A humanoid's neck stands on a small deck that bridges the front and back plates of its chest.

Datum: the middle of the deck's top face; x to the robot's left, y to its back.
- The chest plates' inner faces are at y = -49 and 49. Each gives two M4 screws, at x = -26 and 26, 3 mm below the top face.
- The neck's stand sits on top, with M4 threads at x = -14 and 4, y = -10 and 2. Its screws come from below.
- A plastic collar has four posts on top for 2.9 mm tapping screws from below, at x = ±33, y = ±43.5.
- Two 3 mm cables rise near x = -28, y = -4.
- The neck drive's peak torque, 20 N m, tips the stand forward or back.
- 200 a year.

The deck is a flat plate with accurate holes in its faces and edges, so it is milled from 6061. It measures 76 × 98 × 6 mm, and the 98 mm fills the space between the chest plates.

The edge screws set the thickness. An M4 thread on the mid-plane of a 6 mm plate keeps 1 mm of metal above and below; a thinner plate would soon break out.

Bending is mild. The 20 N m enters near the middle and splits toward both plates, so about 10 N m acts on the section through the stand's holes. With 58 mm of width left there, that is 10,000 / 348 = 29 MPa.

The stand's screws are countersunk into the underside. The collar's holes are plain 3.4 mm clearance, outboard of the edge threads. One 10 mm hole passes both cables beside the stand.

The model, in CadQuery:

```python
"""Neck deck. z counts from the robot's waist: the brief's datum, the middle of the top face, is at (0, 0, 350)."""

import math
import cadquery as cq

NECK = (0, -4, 388)  # neck pitch axis, from the waist
PITCH = {2: 0.4, 2.5: 0.45, 3: 0.5, 4: 0.7, 5: 0.8, 6: 1}
CLEAR = {2: 2.4, 2.5: 2.9, 2.9: 3.4, 3: 3.4, 4: 4.5, 5: 5.5, 6: 6.6}
SUNK_HEAD = {3: (6.72, 2), 4: (8.96, 2.5), 5: (11.2, 3), 6: (13.44, 4)}  # ISO 10642: head, key
TAPPING = 2.9  # thread-forming screws for plastics

BAY = 49
PLATE, DECK = 4.76, (344, 350)
DECK_X = 38
THICKNESS = DECK[1] - DECK[0]
NECK_STAND_SCREWS = [(x, NECK[1] + y, DECK[0] + 0.2) for x in (-14, 4) for y in (-6, 6)]
DECK_HOLE = (-28, NECK[1])
COLLAR_SCREWS = [(x, y) for x in (-33, 33) for y in (-43.5, 43.5)]


def clearance(at, d, grip, above):
    """Hole for the shank, with a countersink that reaches `above` over the seat."""
    shank, head, end = CLEAR[d] / 2, math.ceil(SUNK_HEAD[d][0] * 10) / 20, grip + 1.5
    return (
        cq.Workplane("XZ", origin=at)
        .polyline([(0, -above), (head, -above), (head, 0), (shank, head - shank), (shank, end), (0, end)])
        .close()
        .revolve(360, (0, 0), (0, 1))
    )


def tapped(at, d, length, grip):
    """Thread towards -y at its major diameter, blind with room for the tap."""
    full, core = length + 1.5 * PITCH[d], (d - PITCH[d]) / 2
    end = full + 1.6 * PITCH[d]
    return (
        cq.Workplane("XY", origin=at)
        .polyline([
            (0, 1 - grip),
            (d / 2, 1 - grip),
            (d / 2, -full),
            (core, -full),
            (core, -end),
            (0, -end - 0.364 * core),
        ])
        .close()
        .revolve(360, (0, 0), (0, 1))
    )


def make_neck_deck():
    deck = (
        cq.Workplane("XY", origin=(0, 0, DECK[0]))
        .rect(2 * DECK_X, 2 * BAY)
        .extrude(THICKNESS)
        .edges("|Z")
        .fillet(2)
    )
    holes = (
        cq.Workplane("XY", origin=(0, 0, DECK[0]))
        .pushPoints(COLLAR_SCREWS)
        .circle(CLEAR[TAPPING] / 2)
        .extrude(THICKNESS)
        .pushPoints([DECK_HOLE])
        .circle(5)
        .extrude(THICKNESS)
    )
    deck = deck.cut(holes)
    for at in NECK_STAND_SCREWS:
        deck = deck.cut(clearance(at, 4, THICKNESS - 0.2, 1))
    for x in (-26, 26):
        hole = tapped((x, BAY + PLATE - 0.2, sum(DECK) / 2), 4, 12, PLATE - 0.2)
        deck = deck.cut(hole).cut(hole.mirror("XZ"))
    return deck


result = make_neck_deck()
```
